- Fixed sleeve for the height-adjustable hitch post of a trailer dolly.
- Datum: the top of the saddle web that it stands on and is welded to.
- A 50 mm square post slides inside it and must not turn. Its lowest position is on the datum, and it rises by up to 114 mm.
- A cap as wide as this part sits on the sliding post, 184 mm above the datum at its lowest.
- A 16 mm pin, 146 mm above the datum, crosses both posts from side to side.
- Loads: 3.56 kN down through the pin, 1.5 times that without yielding, and 400 N fore or aft on the ball, up to 350 mm above the datum.
- Mating faces carry a 0.08 mm coat each.
- Rain gets in from above.
- 4,000 a year.

Square tube round square tube guides the post and keeps it from turning without any further piece. I use 57 × 57 × 2.5 precision tube with its inner seam trimmed. Its 52 mm bore leaves 1 mm on each side, or about 0.84 mm once both faces are coated.

At 172 mm high it stops 12 mm below the lowered cap and still holds 58 mm of the post at full height. A taller sleeve would hold more, but the cap leaves little room.

The cross hole is 17 mm. The pin presses on its lower edge with 5,340 / (2 × 2.5 × 16) = 67 MPa at the proof load. The pull on the ball bends the foot by 140 Nm, only 16 MPa in the S355 tube.

A 6 mm drain sits at the bottom of the back wall, and the foot's weld stops on each side of it. The tube is sawn, drilled and powder-coated.

The model, in CadQuery:

```python
"""Outer post."""

import cadquery as cq

POST_TUBE = (57, 57, 2.5)
POST = POST_TUBE[0]
DRAIN_D = 6
POST_L = 172
POST_DRAIN_Z = DRAIN_D / 2 + 1
HEIGHT_PIN_AT = 146
HEIGHT_PIN = dict(d=16, tip=53, straight=82, radius=26, angle=60, leg=26, hole=4.5, hole_turn=90)
PIN_PLAY = 1


def tube(section, length):
    """Welded steel tube along z."""
    width, depth, wall = section
    corner = 2 * wall
    outer = cq.Workplane("XY").rect(width, depth).extrude(length).edges("|Z").fillet(corner)
    inner = (
        cq.Workplane("XY")
        .rect(width - 2 * wall, depth - 2 * wall)
        .extrude(length)
        .edges("|Z")
        .fillet(corner - wall)
    )
    return outer.cut(inner)


def across_x(diameter, z):
    return cq.Workplane("YZ", origin=(0, 0, z)).circle(diameter / 2).extrude(POST, both=True)


post = tube(POST_TUBE, POST_L)
post = post.cut(across_x(HEIGHT_PIN["d"] + PIN_PLAY, HEIGHT_PIN_AT))

# drain in the back wall; the foot's weld stops on each side of it
drain = cq.Workplane("XZ", origin=(0, POST / 2, POST_DRAIN_Z)).circle(DRAIN_D / 2).extrude(POST / 2)
post = post.cut(drain)

result = post
```
